- End stops for the driven slider of a scissor lift, two at each end of its travel. Limit switches act first; these catch a failure.
- The slider runs 38 mm above the base plate and is 335 mm wide, with a flat face.
- The drive can push with 90 kN at its peak, shared by the two stops of one end.
- At the low end of the lift, the loaded table thrusts the slider against its stops with another 40 kN.
- Across the base, each stop has the room between the rail's carriage, 109 mm from the centre, and the plate's edge at 170 mm.
- Along the travel, the base ends 58 mm beyond the slider's last position.
- 120 pieces a year; they must not shift when hit.

A stop that must not shift is best welded, so this is a plain block of S355 cut from 25 mm plate.

It has to reach past the 38 mm gap under the slider. At 66 mm high it meets the slider over 28 mm, with the force centred 52 mm above the base. At the drive's peak alone each stop takes 45 kN, which gives 2.34 kN m at the foot. A foot 46 mm long and 25 mm thick would see 265 MPa, below the steel's yield of 345 MPa. That would do for the upper end, where the table's weight works against the drive.

At the low end the weight adds to the drive's push. Each stop then takes 65 kN, which gives 3.38 kN m. A 46 mm foot would see 383 MPa, 11% over yield, and the low stops could bend. So all four stops have a foot of 50 mm. It sees 324 MPa, and at the low end it stops 8 mm short of the plate's edge.

Higher up the moment falls, so the back slopes from 50 mm down to 20 mm at the top. The front stays square to meet the slider flat. The laser gives the whole profile, with no machining.

The model, in CadQuery:

```python
"""Slider stop."""

import cadquery as cq

SCISSOR_T = 25
SLIDER_STOP_L = 50  # at the low end a foot of 46 would bend

result = (
    cq.Workplane("YZ")
    .polyline([(0, 0), (SLIDER_STOP_L, 0), (SLIDER_STOP_L, 20), (20, 66), (0, 66)])
    .close()
    .extrude(SCISSOR_T / 2, both=True)
)
```
